Needed: a plate that closes a servo opening in the underside of a drone's wing or tail, and carries the servo on its inner face.

Taking the middle of the opening as datum, with x along the span:
- The opening is 58.6 x 56.6 mm with rounded corners, in a skin 0.8 or 1.2 mm thick. The outside should be nearly flush.
- Behind it lies a frame with M2 threads at x ±25.5, y ±23.5.
- The servo has two M2 threads at x -17, y ±13.5.
- Its arm, 3 mm thick and 8 mm wide, reaches out through the plate at x 15.5. It swings up to 25° each way about an axis at y -7.75, 7.5 mm inside the plate.
- The pushrod pulls on the arm with up to 83 N.
- Exposed to rain and stones.

The same plate should fit left and right. 400 a year.

The plate is a structural part as well as a lid, since the servo's reaction goes through it. A plastic lid of this thickness would flex and take travel from the control surface. I use 1 mm 5052 sheet, laser cut and painted. Flat in a slightly curved skin, it lies up to about 0.8 mm below flush, and it resists weather.

At 58 x 56 mm it leaves a 0.3 mm gap all round, with 3.5 mm corners.

The four outer holes and the two for the servo are all 2.4 mm, so M2 screws find their threads without force.

The arm passes through a slot of 26 x 6 mm. At 25° the arm sweeps about 8.4 mm either side of its middle position where it crosses the plate; the slot, with its round ends, allows 12.6. Across its thickness it has 1.5 mm on each side.

Nothing is bent or countersunk, so the plate turns over to serve the other side.

The model, in CadQuery:

```python
"""Servo cover. The middle of the opening lies at x = -17 here, so x is 17 less than in the brief; y is the same."""

import cadquery as cq

HORN_T = 3
SERVO_Y = (-10, 25.5)
COVER_X = -17
COVER_W = 58
COVER_L = 56
COVER_T = 1
COVER_SCREWS = [(COVER_X + x, y) for x in (-25.5, 25.5) for y in (-23.5, 23.5)]
SERVO_SCREWS = [(-34, -13.5), (-34, 13.5)]
CLEAR = {2: 2.4, 2.5: 2.9, 3: 3.4, 4: 4.5, 5: 5.5, 6: 6.6}
SLOT_R = 3


result = (
    cq.Workplane("XY")
    .box(COVER_W, COVER_L, COVER_T)
    .translate((COVER_X, 0, 0))
    .edges("|Z")
    .fillet(SLOT_R + 0.5)
    .faces(">Z")
    .workplane(origin=(0, 0, 0))
    .pushPoints(COVER_SCREWS + SERVO_SCREWS)
    .hole(CLEAR[2])
    .faces(">Z")
    .workplane(origin=(0, 0, 0))
    .pushPoints([(-HORN_T / 2, -sum(SERVO_Y) / 2)])
    .slot2D(26, HORN_T + 3, 90)
    .cutThruAll()
)
```
